The turning output of a hollow robot joint. Torque 60 Nm, peak 107 Nm; 3,000 a year.

Datum: outer face z = 0, in mm.
- Gear ring at z = 7: bore 45; eight M3 threads on a 57.5 circle, from 0°; slot for a 3 mm dowel at 259°.
- Next link, one of two kinds: a 78 H7 tube with eight radial M3 x 8 screws at z = 3.5, from 11.25°; or a web on z = 0, at the bottom of a 78 H7 bore, with eight M3 screws on the 57.5 circle, from 22.5°, and a slot for the same dowel at 259°.
- Bearings 15 x 21 x 4, bonded, from z = 8.8 and 62.5, inside a motor shaft with a 19 bore.
- Encoder ring, bore 15, z = 66.5 to 68.7.
- Two wire pairs pass through to the rear, in liners 5.9 and 2.9 outside, centred at y = 1.85 and -3.35.
- A rubber grip, 18 x 2, holds them at the outer face.

Disc and stem are one piece, so the encoder on the stem reads the true output angle. It is turned from 7075-T6, with the long wire bores drilled from both ends.

The disc is 77.96 mm across and 7 mm thick. A 0.6 mm pilot centres it in the gear ring. Eight sunk M3 screws carry the torque by friction: at 4 kN and 0.15 they hold 8 x 4 x 0.15 x 28.75 = 138 Nm, above the 107 Nm peak. The dowel, pressed into a 2.98 mm hole, only sets the angle.

To serve both kinds of link, eight tapped holes lie between the screws for the web, and eight radial threads start at the rim. At 11.25° the radial ones run between the other two sets.

The stem is 14.98 mm across. Its bores, 5.8 and 2.8 mm, squeeze the liners by 0.1 mm. They leave 0.9 mm between them and 2.7 mm to the outside. The rear mouths are chamfered for flared liners.

The part in CadQuery (millimetres):

```python
"""Large output disc. The joint's output. Its stem runs back to the encoder, with one bore for power and one for signals."""

import math
import cadquery as cq

FIT = 0.04  # play of a spigot in its H7 seat
PRESS = 0.02  # interference of a press fit
SLIP = 0.02  # play of a ring, pilot or dowel that slides home by hand
END_FLOAT = 0.3  # beside a bearing that does not locate its shaft
LEAD = 0.4  # lead-in chamfer
PITCH = 0.5
CLEAR = 3.2
HEAD = 5.5  # ISO 4762
SUNK = 0.2  # a countersunk head lies this far under the face

# the seam: two tube ends that meet, each with a row of radial screws under a black band
seam_outer, seam_bore = 84, 78
seam_screw_length = 8
seam_phase = 0.25  # of the row in an output disc, in steps of its circle
GROOVE_DEPTH = 0.7
STEM_WEB, BUS_BORE, WIRE_EDGE = 0.9, 2.8, 0.3  # the wall between the stem's bores, the smaller bore, and the chamfer of their mouths
GRIP_THICKNESS = 2

seat = 78  # diameter in the link
screw = 3
count = 8  # screws in each circle
out_circle = 57.5
disc = 7
dowel_d = 3
dowel_angle = 259  # a spigot centres each face, and one dowel clocks it
stem_d = 15
power_bore = 5.8
grip_d = 18  # diameter of the wire grip
bores = {"power": ((STEM_WEB + BUS_BORE) / 2, power_bore), "bus": (-(STEM_WEB + power_bore) / 2, BUS_BORE)}  # y, diameter
lip_d = 45  # the disc's pilot in the rigid ring
shaft_start = disc + 1.8
stem_end = 68.7


def polar(radius, angle):
    return radius * math.cos(math.radians(angle)), radius * math.sin(math.radians(angle))


def tapped(m, depth):
    """A blind thread under a face at x = 0, with the core hole that runs on beyond it."""
    core, end = (m - PITCH) / 2, depth + 2 * PITCH
    return (
        cq.Workplane("XY")
        .polyline([(1, 0), (1, m / 2), (-depth, m / 2), (-depth, core), (-end, core), (-end - 0.6 * core, 0)])
        .close()
        .revolve(360, (0, 0), (1, 0))
    )


pilot_end = disc + 0.6
shoulder = shaft_start - END_FLOAT
stem = (stem_d - SLIP) / 2

part = (
    cq.Workplane("XY")
    .circle((seat - FIT) / 2).extrude(disc)
    .faces("|Z").edges().chamfer(LEAD)
    .faces(">Z").workplane(origin=(0, 0, disc))
    .circle((lip_d - SLIP) / 2).extrude(pilot_end - disc)
    .faces(">Z").edges().chamfer(0.2)
    .faces(">Z").workplane(origin=(0, 0, pilot_end))
    .circle(stem + 0.8).extrude(shoulder - pilot_end)
    .faces(">Z").workplane(origin=(0, 0, shoulder))
    .circle(stem).extrude(stem_end - shoulder)
    .faces(">Z").edges().chamfer(0.3)
)

for y, bore in bores.values():
    part = (
        part.faces(">Z").workplane(origin=(0, 0, stem_end))
        .pushPoints([(0, y)])
        .cskHole(bore, bore + 2 * WIRE_EDGE, 90)
    )

part = (
    part.faces("<Z").workplane(origin=(0, 0, 0))
    .circle(grip_d / 2).cutBlind(-GRIP_THICKNESS)
    .faces("<Z").workplane(origin=(0, 0, 0))
    .polarArray(out_circle / 2, 0, 360, count)
    .cboreHole(CLEAR, HEAD + 0.4, screw + 0.3)
)

back = cq.Workplane("XY", origin=(0, 0, disc))
part = (
    part.copyWorkplane(back)
    .polarArray(out_circle / 2, 180 / count, 360, count)  # threads for the next link's web
    .hole(screw)
    .copyWorkplane(back)
    .pushPoints([polar(out_circle / 2, dowel_angle)])
    .hole(dowel_d - PRESS)
)

# for the radial screws of a tube
radial_thread_depth = seam_screw_length - (seam_outer - seam_bore) / 2 + GROOVE_DEPTH + SUNK + 0.8
thread = tapped(screw, radial_thread_depth).translate((seat / 2, 0, disc / 2))
for k in range(count):
    part = part.cut(thread.rotate((0, 0, 0), (0, 0, 1), (k + seam_phase) * 360 / count))

result = part
```
